A flap has to close the drawer opening of a luminescence reader against room light. Datum: hinge line's middle; x right, y inward, z up, mm.

Its frame has a recess 179 wide, from z −4.5 to 43, open to the front, floor at y 4.5 and a stop at y 3 above z 41.3. Pins 3 across reach in from both sides to x ±58.5. Four springs, 4.4 across and 4.3 long, sit on them at x ±67 and ±84.5; each sends a 0.5 mm leg 10 up into the flap, at y 1.95. They give 64 N mm at 90°.

Frame magnets, 4×4, face the flap at (0, 39) and (±60, 39), at y 3.4. A sensor looks for another at (−85.5, 34).

It opens to 105°; the drawer pushes at z 14 to 25, with 90 N if the top is held. 200 a year.

This flap has to be opaque, light enough for its springs to lift, and free to turn inside a close recess. I mill it from black ABS, 178 × 45.5 × 6 mm. It weighs about 50 g, so lying flat it needs 0.5 N × 20 mm = 10 N mm of the springs' 64.

The hinge line runs through the middle of the thickness, 3 mm above the lower edge. That edge then swings on 3 × √2 = 4.2 mm and clears the recess, which allows 4.5 mm. Four notches, 5 mm wide, take the springs. The pin holes are 31 mm deep, so each pin passes through two springs and carries the flap beyond them.

Four magnets sit flush in the back, in holes 4 mm deep that leave a 2 mm skin in front. If the top edge is held, the drawer bends the flap with up to 90 × 21 × 21 / 42 = 945 N mm. Over a 178 × 6 mm section that is 0.9 MPa.

The part in FreeCAD (millimetres):

```python
"""Door."""

import FreeCAD as App
import Part
from FreeCAD import Vector

DOOR = (178, 45.5)
DOOR_T = 6
NOTCH_X, NOTCH = (-84.5, -67, 67, 84.5), 5
MAGNET = (4, 4)
MAGNETS = [(x, 39) for x in (-60, 0, 60)]
SENSED = (-85.5, 34)
COIL_R = 1.95
COIL_TURNS = 6.75
COIL_PITCH = 0.55
X, Y, Z = Vector(1, 0, 0), Vector(0, 1, 0), Vector(0, 0, 1)


def patch(x, z, radius):
    box = Part.makeBox(x[1] - x[0], DOOR_T, z[1] - z[0], Vector(x[0], -DOOR_T / 2, z[0]))
    corners = [e for e in box.Edges if e.BoundBox.YLength > DOOR_T / 2]
    return box.makeFillet(radius, corners)


def bore(x, y, z, way, d, depth):
    return Part.makeCylinder(d / 2, depth, Vector(x, y, z), way)


COIL_L = COIL_TURNS * COIL_PITCH

door = patch((-DOOR[0] / 2, DOOR[0] / 2), (-DOOR_T / 2, DOOR[1] - DOOR_T / 2), 1.8)
door = door.cut([patch((x - NOTCH / 2, x + NOTCH / 2), (-DOOR_T, 3), 1.1) for x in NOTCH_X])

bores = [bore(side * DOOR[0] / 2, 0, 0, X * -side, 3.1, 31) for side in (-1, 1)]
bores += [bore(x + COIL_L / 2, COIL_R, 2, Z, 1, 9) for x in NOTCH_X]
bores += [
    bore(x, DOOR_T / 2, z, -Y, MAGNET[0] + 0.1, MAGNET[1]) for x, z in (*MAGNETS, SENSED)
]

result = door.cut(bores)
Part.show(result)
```
